Inside a drone's hub, the inner end of each arm tube is gripped at two places. This part is one half of such a grip; its counterpart faces it from the other side.

Requirements, from the tube's axis:
- The carbon tube is 40 mm outside, held to 0.1 mm either way.
- The hub plates' inner faces lie 25 mm above and below.
- M3 bolts pass through both plates 24.5 mm to either side and draw the halves together.
- An M3 screw comes through the upper plate on the centre line and enters a hole in the tube, to stop it sliding.
- One pair may have to take the arm's whole inner reaction, 2.3 kN up or down.
- The neighbouring pair is 30 mm away along the tube.
- 3,600 halves a year.

Since 3,600 are needed, one shape serves above and below. It is profiled from 6061-T6 plate, faced to 6 mm, then drilled and tapped in a jig.

The half is 57 mm wide and fills the height from the plate almost to the middle, so the tube's load goes straight into the plate by contact. Its seat is nearly a half circle. Spread over the tube's width, 2.3 kN gives 2,300 / (6 × 40) = 10 MPa, which is gentle on a thin carbon wall.

The seat is 39.94 mm across, 0.06 under the tube, and a 0.6 mm gap stays between the halves. The bolts therefore close on the tube before the halves can meet. The 3.4 mm bolt holes clear the seat by 2.8 mm.

The crown is 5 mm thick and tapped M3 for the screw that pins the tube. In the lower half this thread stays empty, which costs less than keeping two kinds.

The part in OpenSCAD (millimetres):

```openscad
// Root clamp. Half of a split clamp; the tapped hole in its crown takes the screw that pins the arm tube.

$fn = 96;

ARM_D = 40;
EDGE = 0.5;
M3 = 3;
M3_CLEAR = 3.4;
HUB_GAP = 50;
ROOT_SCREW_Y = 24.5;
ROOT_W = 57;
CLAMP_T = 6;
CLAMP_SPLIT = 0.6;
CLAMP_SQUEEZE = 0.06;  // the seat is so much under the tube

eps = 0.01;

module chamfered_rectangle(w, h, c) {
    hull() {
        translate([-w / 2, c]) square([w, h - 2 * c]);
        translate([-w / 2 + c, 0]) square([w - 2 * c, h]);
    }
}

module half() {
    difference() {
        translate([0, CLAMP_SPLIT / 2])
            chamfered_rectangle(ROOT_W, (HUB_GAP - CLAMP_SPLIT) / 2, EDGE);
        circle(d = ARM_D - CLAMP_SQUEEZE, $fn = 192);
    }
}

module hole(d) {
    cylinder(d = d, h = HUB_GAP / 2 + eps);
}

difference() {
    rotate([90, 0, 90])
        linear_extrude(CLAMP_T, center = true)
            half();
    for (y = [-ROOT_SCREW_Y, ROOT_SCREW_Y])
        translate([0, y, 0]) hole(M3_CLEAR);
    hole(M3);
}
```
